The main switch of a window cleaning robot sits behind its floor, on the glass side. Your part lets a finger move it through a slot.

Datum is the slot's centre on the floor's outer face; z points into the robot. The floor is 2 mm thick and the slot 11.4 x 26 mm, long in y. The switch lever points outward, from z = 6.4 to z = 2.4. It is 3 mm wide and 4 mm long in y, and moves from y = +2 (on) to y = -2 (off), with its own detent. A pocket 15 mm wide surrounds the slot inside.

The glass is 7 mm outside the floor, so stay within 3 mm of the floor's face. A finger pushes with about 3 N. When switched on, the slot should be covered against spray. 50,000 a year.

The switch's detent must set both end positions, not the slot. So the knob is 21.2 mm long: 26 less the 4 mm travel, less 0.4 mm of play at each end. It is 10.9 mm wide.

Inside the floor a ledge, 14 x 27.6 mm and 1.2 mm thick, keeps the knob from falling out. It is set 2 mm off the knob's centre. Switched on, it therefore lies centred on the slot and overlaps it all round. Switched off, it leaves a gap of about 3 mm at one end.

A socket with 1.4 mm walls takes the lever, with 0.2 mm of play. The ledge has only 0.1 mm over the floor, so if the socket ended at the lever's tip, a lever that stands out slightly further would clamp the slider. The socket therefore goes 1.2 mm deeper than the tip, down to z = 1.2. Its top, at z = 5.8, stays 0.6 mm short of the switch's body, which could clamp the slider in the same way; 3.4 mm of the lever is still inside. Five ridges give the finger grip, and reach 0.8 mm outside the floor, well clear of the glass.

The load is light, so ABS will do. The knob is hollowed to 1.5 mm walls against sink marks, and the mould parts at the ledge. Under the socket it is 1.5 mm thick too; a socket that ended at the lever's tip would leave 2.7 mm there.

CAD program (CadQuery, mm):

```python
"""Power slider. Here z = 0 is the glass, and the floor's outer face is at z = 7. x = y = 0 is the knob's centre, which is at y = +2 from the slot's centre when switched on."""

import cadquery as cq

WALL = 2
DRAFT = 0.6
FLOOR_Z = 7
FLOOR_TOP = FLOOR_Z + WALL
SLIDER_SLOT = (11.4, 26)
SLIDER_PLAY = 0.4  # at each end, so that the switch always reaches its detent
SWITCH_BOARD_Z = 21.4
SLIDE_H = 8  # body height, along the lever
SLIDE_LEVER = 4  # how far the lever stands out
SLIDE_LEVER_X = 4  # lever size along the travel
SLIDE_LEVER_Y = 3  # lever size across
SLIDE_TRAVEL = 4  # travel from one position to the next


def rounded(length, width, radius):
    return cq.Sketch().rect(length, width).vertices().fillet(radius)


def level(z, y=0):
    return cq.Workplane("XY", origin=(0, y, z))


SLIDER_TRACK = 14

knob, ledge = (SLIDER_SLOT[0] - 0.5, SLIDER_SLOT[1] - SLIDE_TRAVEL - 2 * SLIDER_PLAY), FLOOR_TOP + 0.1
socket_z = FLOOR_Z + 1.2
lever_z = SWITCH_BOARD_Z - SLIDE_H

body = level(FLOOR_Z - 0.3).placeSketch(rounded(*knob, 1)).extrude(ledge - (FLOOR_Z - 0.3))
# switched on, it covers the whole slot
track = level(ledge, -SLIDE_TRAVEL / 2).placeSketch(rounded(SLIDER_TRACK, SLIDER_SLOT[1] + 1.6, 1)).extrude(1.2)
pocket = (
    level(ledge + 1.2)
    .placeSketch(rounded(knob[0] - 3, knob[1] - 3, 0.6))
    .extrude(socket_z - (ledge + 1.2), taper=1)
)
# socket for the switch's lever, clear of the switch's body
socket = level(socket_z).placeSketch(rounded(6, 7, 1)).extrude(lever_z - 0.6 - socket_z, taper=DRAFT)
# deeper than the lever's tip, so that no tolerance clamps the slider
lever = (
    level(lever_z)
    .rect(SLIDE_LEVER_Y + 0.2, SLIDE_LEVER_X + 0.2)
    .extrude(-(SLIDE_LEVER + 1.2), taper=DRAFT)
)
grip = (
    level(FLOOR_Z - 0.3)
    .pushPoints([(0, y) for y in (-5, -2.5, 0, 2.5, 5)])
    .rect(knob[0] - 3, 1)
    .extrude(-0.5, taper=15)
)

result = body.union(track).cut(pocket).union(socket).cut(lever).union(grip)
```
